This is the pressure body of an exchangeable battery for an underwater vehicle. Design pressure is 3.1 MPa from outside, in sea water.

It lies in a cradle of 32.5 mm radius under bands of 33 mm radius, and is slid through them at every change. Inside goes a cell pack 59.4 mm across and 529 mm long. A cap screws into each end; their shoulders stand 557 mm apart. Measured inward from its shoulder, each cap has an O-ring of 1.5 mm cord, 1.6 to 3.75 mm in, that seals in a 62 mm bore. An M61 x 1 thread follows from 7.35 to 12 mm. One cap carries a sacrificial anode, which should guard this part too.

Two per vehicle, 300 a year.

Outside pressure on a long, thin tube means collapse before yield. The cradle sets 65 mm outside and the pack 59.4 mm inside, so a wall of 2.5 mm with a 60 mm bore is what fits. It is enough: 69,000/(4 × 0.89) × (2.5/31.25)³ = 9.9 MPa against 3.1. A 1.5 mm wall would fold at about 2 MPa.

Drawn 6061-T6 tube comes close to the shape. Only the ends are turned: a 62 mm seal bore with a bevelled mouth that leads the O-ring in, then the M61 x 1 thread and a relief behind it. The seal bore leaves 1.5 mm of wall, where the hoop stress is 3.1 × 32.5/1.5 = 67 MPa. That thin part is short, and the cap stands inside it.

Both ends are alike, so the tube can't be fitted the wrong way round. It is anodised with the threads masked, so bare metal joins it to the cap's anode.

The model, in CadQuery:

```python
"""Battery tube."""

import cadquery as cq

SOCKET_THREAD = (6.5, 12.2)
SOCKET_END = 14.35
BATTERY_D = 65
BATTERY_WALL = 2.5
BATTERY_Y = (-278, 279)
BATTERY_L, BATTERY_SEAL_D = BATTERY_Y[1] - BATTERY_Y[0], 62


def turn(points):
    """Revolves (radius, z) points about z."""
    return cq.Workplane("XZ").polyline(points).close().revolve(360, (0, 0), (0, 1))


def socket(d, z, way):
    """Points from the mouth inward of the bore that takes a screwed end cap, which seals in d and has a thread 1 mm smaller."""
    thread, (start, end) = (d - 1) / 2, SOCKET_THREAD
    points = [(d / 2 + 0.5, 0), (d / 2, 1), (d / 2, start - 0.5), (thread, start), (thread, end), (thread + 0.25, end), (thread + 0.25, SOCKET_END)]
    return [(x, z + way * s) for x, s in points]


r = BATTERY_D / 2
tube = turn([(r, 0), (r, BATTERY_L), *socket(BATTERY_SEAL_D, BATTERY_L, -1), (r - BATTERY_WALL, BATTERY_L - SOCKET_END),
             (r - BATTERY_WALL, SOCKET_END), *socket(BATTERY_SEAL_D, 0, 1)[::-1]])

result = tube
```
